- Fixed stop for a gravity latch that keeps a saw's hand-pushed carriage at its loading place, away from the blades.
- It stands on a steel cross member, a channel whose flat top is a flange 40 deep and 5 thick, held by the web at its rear edge. Datum: the middle of that top; x right, y rearward, z up.
- Latch tooth: 8 thick, centred on x -16.4. At rest its tip is at z 58 and its upright stopping face at y -6; it needs 2 of free play before it bears, and a catch 8 deep.
- When the carriage returns, the tooth's 20 degree slope rides over the post from the rear.
- During the cut, the latch's arm and pivot lug pass overhead at z 72.
- The operator may push with about 150 N, an estimate.
- Abrasive dust settles on everything. 30 needed a year.

A catch of 8 on a tooth whose tip hangs at 58 puts the top of the post at 66. That leaves 6 under the arm and lug that pass over it.

I make it a plain upright plate, laser-cut from 8 mm S235 and welded along the middle of the cross member's top. Its front is then at y -4, which gives the tooth its 2 of play. The tooth bears on the flat rolled face, so nothing needs machining.

The post is a cantilever. With 150 N at its top edge, the foot sees 150 x 66 = 9,900 N mm; a section of 32 x 8 has 341 mm³, so the stress is 29 MPa. It would take about 1,200 N to bring the post to yield. The flange under it gives first: 5 thick, and counted over the post's 32 only, it has 133 mm³, so it sees 74 MPa and yields at about 470 N. That is three times the push, which covers a hard shove.

At 32 wide it has 12 to spare on each side of the tooth. The upper corners are rounded to 4, and tumbling takes the burr off the edge that the slope rides over.

The model, in FreeCAD:

```python
"""Latch post."""

import FreeCAD as App
import Part
from FreeCAD import Vector

LATCH_T = 8
POST_W = 32
POST_H = 66


def make_latch_post():
    """Drawn lying down: x is right, y up and z to the front. The origin is the middle of the foot, which stands at x -16.4, y 0, z 0 from the brief's datum."""
    post = Part.makeBox(POST_W, POST_H, LATCH_T, Vector(-POST_W / 2, 0, -LATCH_T / 2))
    # the two edges through the thickness at the top end
    corners = [e for e in post.Edges
               if abs(e.CenterOfMass.z) < 1e-6
               and abs(e.CenterOfMass.y - POST_H) < 1e-6]
    return post.makeFillet(4, corners)


result = make_latch_post()
Part.show(result)
```
